- Holds a cooling fan upright inside the base of a bench robot; 60 needed a year.
- Fan: 80 x 80 x 15 frame, 60 g, M4 threads on a 71.5 square, 76 mm air opening. Its centre sits 68 above the floor.
- Floor: two M4 threads, 56 apart and centred on the fan. They lie under the fan, 12 in front of the plane of its rear face.
- Room: a power supply stands 6.5 behind the fan's rear face, up to 31 above the floor. The roof leaves 118 of height.
- The fan's screws go in from behind, the floor screws before the fan is fitted. The power supply is fitted after both.
- Dry air, 15 to 30 °C inside the room, light vibration from the fan only.

With a load of 60 g, stiffness and simple making decide. One flat blank of 2 mm 5052, laser-cut and bent once, gives both faces with no joint. The inside bend radius is 2 mm, equal to the thickness.

The upright is 86 wide and 111 high, which leaves 5 mm of metal outside the fan's 4.5 mm holes at the sides and the top. A 76 mm opening matches the fan's, so the sheet blocks no air.

The foot is 21 long and runs forward under the fan, away from the power supply. Behind the fan there is only the 2 mm sheet, and 4.5 mm remains for the screw heads, which are 4 high.

CAD program (CadQuery, mm):

```python
"""Fan bracket. z = 0 is the floor and y = 0 the back of the upright; the fan stands toward -y, with its rear face at y = -2.
FOOT_T and VENT_Z are the heights of the floor and of the fan's centre over the bench."""

import cadquery as cq

FOOT_T = 15
VENT_Z = 83
FAN_HOLES = 71.5
FAN_BORE = 76
BRACKET_T = 2
BRACKET_R = 2
BRACKET_W = 86
BRACKET_H = 111
BRACKET_FOOT = 21
BRACKET_HOLES = [(x, -14) for x in (-28, 28)]
CLEAR = {2: 2.4, 2.5: 2.9, 3: 3.4, 4: 4.5, 5: 5.5, 6: 6.6, 8: 9}

FAN_PLACES = [(x * FAN_HOLES / 2, VENT_Z - FOOT_T + y * FAN_HOLES / 2) for x in (-1, 1) for y in (-1, 1)]


def make_fan_bracket():
    bracket = (
        cq.Workplane("YZ")
        .moveTo(-BRACKET_FOOT, 0)
        .lineTo(-BRACKET_R - BRACKET_T, 0)
        .tangentArcPoint((0, BRACKET_R + BRACKET_T), relative=False)
        .lineTo(0, BRACKET_H)
        .lineTo(-BRACKET_T, BRACKET_H)
        .lineTo(-BRACKET_T, BRACKET_T + BRACKET_R)
        .tangentArcPoint((-BRACKET_T - BRACKET_R, BRACKET_T), relative=False)
        .lineTo(-BRACKET_FOOT, BRACKET_T)
        .close()
        .extrude(BRACKET_W / 2, both=True)
    )
    fan_cuts = (
        cq.Workplane("XZ")
        .pushPoints([(0, VENT_Z - FOOT_T)])
        .circle(FAN_BORE / 2)
        .pushPoints(FAN_PLACES)
        .circle(CLEAR[4] / 2)
        .extrude(BRACKET_T)
    )
    foot_holes = cq.Workplane("XY").pushPoints(BRACKET_HOLES).circle(CLEAR[4] / 2).extrude(BRACKET_T)
    return bracket.cut(fan_cuts).cut(foot_holes)


result = make_fan_bracket()
```
